- Closes the drain in the nose of a pool robot. It stays shut in use, when suction inside helps, and opens by water weight when the robot hangs nose down.
- Datum: hinge axis at the lower edge; y to the rear, z up, x = 0 in the middle.
- It lies flush in the nose, whose surface passes (y, z) = (6, 10), (10.5, 22), (19.5, 33) and (33, 40), and falls back 1 to 2 mm toward the sides.
- The recess is 3 mm deep, 155 mm wide, and ends near y = 36.
- Hinge lugs have inner faces at x = ±81.8. Pins of 3 mm reach in to x = ±65.9.
- A closing spring round the pin at the +x end needs x = 74.5 to 81.5.
- It should open 45° and stop on the skirt below the hinge, which curves up into the nose through about (y, z) = (1, -8) and (3, -5).
- Sun, chlorine; 20,000 a year.

The flap continues the nose, so its skin follows that surface. It is 2.94 mm thick in the 3 mm recess and 154 mm wide, with a gap at its edges that grows from 0.5 mm at the hinge to 0.9 mm at the top, as the recess is drafted. It is injection moulded in ASA for the sun.

A 7 mm barrel along the lower edge takes the pins in 3.1 mm holes, which widen slightly outward so that their cores draw. The barrel stops at x = 73.4 and leaves the last 8.4 mm before the lug for the spring.

A solid barrel of 7 mm would cool slowly and sink, so ten pockets from below hollow it out and leave webs of 1.9 to 2 mm between them. A heel 53 mm long hangs under the front of the barrel and meets the skirt at 45°. This spreads the stop over the middle of the flap and keeps it off the pins' ends.

The part in build123d (millimetres):

```python
"""Drain flap, drawn in its place on the robot: the hinge axis, the brief's datum, is at y = -210, z = 165."""

import functools
import math
from bisect import bisect
from itertools import accumulate
from build123d import *

SIDES = (-1, 1)  # right, left
FINE_DRAFT = 0.6  # bores, bosses and running faces
WALL = 2.5
RIM_Y = 219
SHELL_WALL = 3
BODY = [(146, 175.5, -208.4, 205, 4.8), (160, 174, -206.9, 201.5, 4.8), (175, 171, -204.2, 195, 4.7), (187, 167, -199.5, 184, 4.6), (198, 162, -190.5, 165, 4.5), (205, 156, -177, 147, 4.4), (210, 146, -156, 124, 4.2), (214, 128, -122, 92, 4), (216, 100, -85, 60, 3.6)]
HOOD = [(152, 162, -191, 110, 3.8), (188, 159, -182, 96, 3.8), (206, 155, -174, 86, 3.8), (223, 148, -158, 76, 3.7), (239, 134, -139, 66, 3.5), (254, 112, -117, 54, 3.1), (263, 92, -98, 45, 2.7), (268, 78, -85, 39, 2.4)]
SEAT_Z = HOOD[-1][0]
FLAP_HALF = 77
FLAP_REAR = -174
FLAP_CORNER = 8
HINGE_Y = -210
HINGE_Z = 165
BARREL_D = 7
LUG_X = 84
LUG_T = 4.4
HINGE_PIN = (3, 20)
HEEL, HEEL_AHEAD, BARREL_CELLS, CELL_PITCH, CELL_WEB = 5.6, 2.3, 10, 12.8, 1.8
SPRING_X = 74.4


def lean(length, angle=FINE_DRAFT):
    """How far a drafted face moves in over this length."""
    return length * math.tan(math.radians(angle))


def block(size, root, tip, at=((0, 0),), mode=Mode.ADD, corner=0, draft=FINE_DRAFT):
    """Ribs, pads or pockets of this size at the root, narrower toward the tip."""
    with BuildPart(mode=Mode.PRIVATE) as one:
        with BuildSketch(Plane.XY.offset(root)):
            RectangleRounded(*size, corner) if corner else Rectangle(*size)
        extrude(amount=tip - root, taper=draft)
    add([Pos(x, y) * one.part for x, y in at], mode=mode)


def eased(rows, count):
    """Rows at even steps, on curves that pass through the given ones and never overshoot them."""
    steps = [math.hypot(2 * (b[0] - a[0]), math.dist(a[1:4], b[1:4])) for a, b in zip(rows, rows[1:])]
    rates = [[(v - u) / h for u, v in zip(a, b)] for a, b, h in zip(rows, rows[1:], steps)]
    slopes = [rates[0], *([2 * p * q / (p + q) if p * q > 0 else 0 for p, q in zip(a, b)] for a, b in zip(rates, rates[1:])), rates[-1]]
    run, out = [0, *accumulate(steps)], []
    for i in range(count):
        s = i * run[-1] / (count - 1)
        k = min(bisect(run, s), len(steps)) - 1
        t, h = (s - run[k]) / steps[k], steps[k]
        out.append([(1 + 2 * t) * (1 - t) ** 2 * a + t * (1 - t) ** 2 * h * p + t * t * (3 - 2 * t) * b + t * t * (t - 1) * h * q for a, b, p, q in zip(rows[k], rows[k + 1], slopes[k], slopes[k + 1])])
    return out


def dome(rows, depth=0, sections=17, spokes=32):
    """A loft through the plans of rows, lying depth under their surface."""
    net = []
    for z, half, front, rear, full in eased(rows, sections):
        ways = [(-math.sin(math.tau * k / spokes), math.cos(math.tau * k / spokes)) for k in range(spokes)]
        reach = [(abs(c) ** full + abs(s) ** full) ** (-1 / full) for c, s in ways]
        net.append([Vector(half * r * c, (front + rear) / 2 + (rear - front) / 2 * r * s, z) for (c, s), r in zip(ways, reach)])
    rings = []
    for i, ring in enumerate(net):
        below, above = net[max(i - 1, 0)], net[min(i + 1, sections - 1)]
        points = [p - (ring[(k + 1) % spokes] - ring[k - 1]).cross(above[k] - below[k]).normalized() * depth for k, p in enumerate(ring)]
        if i in (0, sections - 1):
            points = [Vector(p.X, p.Y, ring[0].Z - depth) for p in points]
        rings.append(Wire([Edge.make_spline(points, periodic=True, parameters=list(range(spokes + 1)))]))
    return Solid.make_loft(rings)


def flap_plan(grow, root, tip, draft=0):
    """The flap's outline seen from above, drawn from root to tip."""
    with BuildPart() as part:
        with BuildSketch(Plane.XY.offset(root)) as plan:
            with BuildLine():
                half, rear = FLAP_HALF + grow, FLAP_REAR + grow
                Polyline((-half + 1.5, rear + 2), (-half - 1, -RIM_Y - 6), (half + 1, -RIM_Y - 6), (half - 1.5, rear + 2))
                ThreePointArc((half - 1.5, rear + 2), (0, rear - 1.5), (-half + 1.5, rear + 2))
            make_face()
            fillet(plan.vertices().group_by(Axis.Y)[-1], FLAP_CORNER + grow)
        extrude(amount=tip - root, dir=(0, 0, 1), taper=-draft)
    return part.part


@functools.cache
def make_flap():
    left = SPRING_X - 1
    with BuildPart() as part:
        add(dome(BODY))
        add(flap_plan(0, HINGE_Z, SEAT_Z), mode=Mode.INTERSECT)
        add(dome(BODY, SHELL_WALL - 0.06), mode=Mode.SUBTRACT)
        with BuildSketch(Plane.YZ.offset(-LUG_X + LUG_T / 2 + 0.5)):
            with Locations((HINGE_Y, HINGE_Z)):
                Circle(BARREL_D / 2)
        extrude(amount=left + LUG_X - LUG_T / 2 - 0.5)
        with BuildSketch(Plane.YZ.offset(-FLAP_HALF)):
            with Locations((HINGE_Y + 4, HINGE_Z + WALL / 2)):
                Rectangle(4, WALL)
        extrude(amount=left + FLAP_HALF - 0.5)
        block((4 * CELL_PITCH + CELL_WEB, 2.2), HINGE_Z, HINGE_Z - HEEL, [(0, HINGE_Y - HEEL_AHEAD)])  # stops the flap on the skirt
        cells = [((k - (BARREL_CELLS - 1) / 2) * CELL_PITCH, HINGE_Y) for k in range(BARREL_CELLS)]
        block((CELL_PITCH - CELL_WEB, 2.2), HINGE_Z - BARREL_D, HINGE_Z - 0.5, cells, Mode.SUBTRACT, 0.9)
        add(flap_pin_holes(), mode=Mode.SUBTRACT)
    return part.part


def flap_pin_holes():
    inner = LUG_X + LUG_T / 2 - HINGE_PIN[1] - 0.8
    r = (HINGE_PIN[0] + 0.1) / 2
    return [Solid.make_cone(r, r + lean(60), 60, Plane((side * inner, HINGE_Y, HINGE_Z), z_dir=(side, 0, 0))) for side in SIDES]


result = make_flap()
```
